Each of a robot's two 10.5 kg batteries stands on the flat hull floor and must not slide when the robot brakes or hits a kerb. This part locates the battery's foot, which is 197 × 132 mm with 5 mm corner radii, through a 3 mm rubber edging all round. Measured from the battery's centre, M6 threaded inserts in the floor lie 82 mm out on either side, across its width. The feet of a 40 mm wide hold-down strap rest on top of this part, and the same screws pass through both. Take the sideways load, 1 g, as 105 N. The hull is dry inside, and 60 are needed a year.

Only the foot of the battery has to be stopped, so a flat frame is enough: 4 mm 5052-H32 sheet, laser cut, with no folds.

The window is 203 × 138 mm, the battery plus its 3 mm edging, with 8 mm corner radii to suit. Outside, the frame measures 212 × 184 mm. The long sides are 23 mm wide because they carry the strap's feet and the 6.6 mm screw holes. The ends carry no screws and are only 4.5 mm wide.

Those ends are the weak place. Taken as a simply supported beam, one sees 105 × 138 / 8 = 1,810 N mm on a section modulus of 13.5 mm³, or 134 MPa. The sheet yields at about 190 MPa, and friction under the strap helps.

CAD program (CadQuery, mm):

```python
"""Battery tray."""

import cadquery as cq

SIDES = (-1, 1)
CLEAR = {3: 3.4, 4: 4.5, 5: 5.5, 6: 6.6, 8: 9, 10: 11}
BATTERY = (197, 132, 155)
STRAP_SCREW = 82
BATTERY_TRAY_T = 4
LINER_W = 3

opening = (
    cq.Workplane("XY")
    .rect(BATTERY[0] + 2 * LINER_W, BATTERY[1] + 2 * LINER_W)
    .extrude(BATTERY_TRAY_T)
    .edges("|Z")
    .fillet(5 + LINER_W)
)

tray = (
    cq.Workplane("XY")
    .rect(BATTERY[0] + 15, 2 * STRAP_SCREW + 20)
    .extrude(BATTERY_TRAY_T)
    .edges("|Z")
    .fillet(8)
    .cut(opening)
)

screw_holes = (
    cq.Workplane("XY")
    .pushPoints([(0, side * STRAP_SCREW) for side in SIDES])
    .circle(CLEAR[6] / 2)
    .extrude(BATTERY_TRAY_T)
)

result = tray.cut(screw_holes)
```
